Helium on its way to a compressor passes a small buffer tank. While the machine rests, about 0.1 litre of oil creeps into that tank. This part leads the gas from the tank to its outlet.

Heights are from the lowest point of the tank's dished floor, which lies on its axis.

- The tank is 102 mm in bore and 252 mm high inside. Gas enters at the middle of its top.
- The outlet is a horizontal socket in the side wall, 12.1 mm in bore and 10 mm deep, 64 mm up. Its floor lies 59 mm from the tank's axis.
- Gas must be taken from well above the oil, which stands about 20 mm deep after a rest.
- After a start, that oil must go back to the compressor a little at a time, over some minutes.
- Flow: 1.4 l/s of helium at 8 bar.
- 300 a year.

Gas has to come from high in the tank and oil from its lowest point, through one outlet. A U-shaped pipe does both. From the socket it drops to the floor, turns, and rises to an open mouth 117 mm up, nearly 100 mm above the oil.

The foot of the U lies on the tank's axis, with its underside 4 mm above the floor. A 1.5 mm hole there lets oil into the passing gas. I estimate 0.3 ml/s, or five to six minutes for 0.1 litre; this is to be tested.

The pipe is 12 by 1.2 mm copper, which bends tightly and brazes into the socket. Gas moves through its 9.6 mm bore at about 20 m/s (1.4 l/s / 72 mm²). The bends have a radius of 18 mm. At 30, two radii would take 60 mm of the 59 between socket floor and axis, and leave no straight end for the socket. The hole is drilled after bending, so that it lies exactly underneath.

The part in FreeCAD (millimetres):

```python
"""Buffer dip pipe.

The origin is the middle of the pipe's end on the socket's floor, 64 mm above the tank's lowest point; y points to the tank's axis, z up.
The heights among the constants are from the ground under the machine, 93 mm below that lowest point.
"""

import math
import FreeCAD as App
import Part
from FreeCAD import Vector

PY, UP = Vector(0, 1, 0), Vector(0, 0, 1)
LOW_TUBE = (12, 1.2, 30, 10)  # return side
BOSS_IN = 6
CYLINDER_H = 34
CYLINDER_Z = 140
SUCTION_Z = CYLINDER_Z + CYLINDER_H / 2
BUFFER = Vector(-10, 135, 0)
VESSEL_D = 110
VESSEL_T = 4
VESSEL_Z = 119
VESSEL_HEAD = (VESSEL_D, VESSEL_T, 15, 30)
VESSEL_LOW = VESSEL_Z - VESSEL_HEAD[3]

BUFFER_OUT = BUFFER + Vector(0, -VESSEL_D / 2, SUCTION_Z)
BUFFER_DIP = BUFFER_OUT - PY * (LOW_TUBE[3] - BOSS_IN)
U_R, U_FOOT_Z, U_MOUTH_Z, BLEED_D = 18, VESSEL_LOW + 14, 210, 1.5
U_LEAD, U_FALL, U_RISE = BUFFER.y - BUFFER_DIP.y - 2 * U_R, SUCTION_Z - U_FOOT_Z - 2 * U_R, U_MOUTH_Z - U_FOOT_Z - U_R  # its three straights
BLEED = BUFFER + UP * (U_FOOT_Z - LOW_TUBE[0] / 2) - BUFFER_DIP

d, wall = LOW_TUBE[:2]

# centre line, in the YZ plane
lead_end = Vector(0, U_LEAD, 0)
knee_mid = lead_end + Vector(0, U_R * math.sin(math.radians(45)), U_R * (math.cos(math.radians(45)) - 1))
knee_end = lead_end + Vector(0, U_R, -U_R)
fall_end = knee_end - UP * U_FALL
foot_mid = fall_end + Vector(0, U_R, -U_R)
foot_end = fall_end + PY * (2 * U_R)
centre = Part.Wire([
    Part.LineSegment(Vector(0, 0, 0), lead_end).toShape(),
    Part.Arc(lead_end, knee_mid, knee_end).toShape(),
    Part.LineSegment(knee_end, fall_end).toShape(),
    Part.Arc(fall_end, foot_mid, foot_end).toShape(),
    Part.LineSegment(foot_end, foot_end + UP * U_RISE).toShape(),
])


def sweep(r):
    profile = Part.Wire([Part.Circle(Vector(0, 0, 0), PY, r).toShape()])
    return centre.makePipeShell([profile], True, False)


piece = sweep(d / 2).cut(sweep(d / 2 - wall))
piece = piece.cut(Part.makeCylinder(BLEED_D / 2, d / 2, BLEED - UP, UP))

result = piece
Part.show(result)
```
